A small robot lifts reticles between their library and the exposure unit of a wafer stepper. Design the mast that carries its vertical axis.

The mast stands for good on a flat steel arm, 200 mm wide. Heights are from the arm's top. The axis is a bought rail with a flange 86 mm wide and 6 mm thick, lying on the mast's front face from 1013 to 1833 mm. It has four 7 mm holes for M6, at 1033 and 1813 mm, 37 mm to each side of the middle. The arm ends 95 mm behind the front face; an air duct hangs at 2048 mm.

Three cable clamps with M6 studs, 8 mm long, sit on the middle of the back at 260, 760 and 1260 mm.

The robot weighs 5 kg with its reticle. Its centre of mass lies up to 0.4 m in front of the mast. The carriage that holds it rises to 1773 mm. We build 120 a year.

The mast must hardly lean as the arm reaches out. A closed steel section does that at low cost: S235 tube, 120 x 80 x 6 mm, sawn to 1840 mm, then drilled and tapped.

The robot's moment is 5 × 9.81 × 0.4 = 20 N m. At its highest point the mast leans by 20,000 × 1773² / (2 × 210,000 × 2.2 × 10⁶) = 0.07 mm.

The 120 mm side faces forward, so the 86 mm flange lies fully on it. Between its 12 mm corner rounds the face is flat over 96 mm, which leaves 5 mm to spare on each side. The 80 mm depth leaves 15 mm of the arm behind the mast for the weld. The top ends 7 mm above the rail.

The wall also holds the threads: 6 mm gives M6 a full diameter of engagement, so no nuts or inserts are needed inside a closed tube. Four threads in front take the rail, and three on the middle of the back take the cable clamps.

CAD program (build123d, mm):

```python
"""Reticle mast."""

from build123d import *

CENTRE = [(0, 0)]


def span(size):
    return size if isinstance(size, tuple) else (-size / 2, size / 2)


def grid(us, vs):
    return [(u, v) for u in us for v in vs]


PEDESTAL_BEAM = (200, 120, 8)
PAD_THICK = 20
PEDESTAL_TOP = PAD_THICK + PEDESTAL_BEAM[1]
LOADER = Plane.XY.offset(PEDESTAL_TOP)
MAST = (120, 80, 6)
CARRIAGE = 80
CARRIAGE_TOP = 42
RETICLE_ROBOT, RETICLE_LIFT, RETICLE_OVERHANG, RETICLE_DROP, RETICLE_MAST_TOP = (2100, 400, 1600), (-335, 365), 198, 52, 1980


def lift_face(robot, overhang, drop):
    """The mast's face under the lift's carriage; its x points up."""
    return Plane((robot[0], robot[1] - overhang - CARRIAGE_TOP, robot[2] - drop), (0, 0, 1), (0, 1, 0))


def rail_bolts(travel):
    return grid((travel[0] - CARRIAGE / 2, travel[1] + CARRIAGE / 2), (-37, 37))


RETICLE_RAIL = lift_face(RETICLE_ROBOT, RETICLE_OVERHANG, RETICLE_DROP)
MAST_CLAMPS = (400, 900, 1400)


def boss(diameter, along, at=CENTRE, axis="Z", mode=Mode.ADD):
    start, end = span(along)
    mid = (start + end) / 2
    places = {"X": lambda y, z: Pos(mid, y, z) * Rot(0, 90, 0), "Y": lambda x, z: Pos(x, mid, z) * Rot(90, 0, 0), "Z": lambda x, y: Pos(x, y, mid)}
    with Locations(*[places[axis](*point) for point in at]):
        Cylinder(diameter / 2, end - start, mode=mode)


def drill(diameter, along, at=CENTRE, axis="Z"):
    boss(diameter, along, at, axis, Mode.SUBTRACT)


def tube(section, length):
    width, height, wall = section
    with BuildPart() as piece:
        with BuildSketch():
            RectangleRounded(width, height, 2 * wall)
            RectangleRounded(width - 2 * wall, height - 2 * wall, wall, mode=Mode.SUBTRACT)
        extrude(amount=length)
    return piece.part


top = RETICLE_MAST_TOP
rail = RETICLE_RAIL
travel = RETICLE_LIFT
clamps = MAST_CLAMPS

with BuildPart() as piece:
    add(tube(MAST, top - LOADER.origin.Z))
    drill(6, (0, MAST[1] / 2), [(x, z + rail.origin.Z - LOADER.origin.Z) for z, x in rail_bolts(travel)], "Y")
    for z in clamps:
        drill(6, (-MAST[1] / 2, 0), [(0, z - LOADER.origin.Z)], "Y")

result = piece.part
```
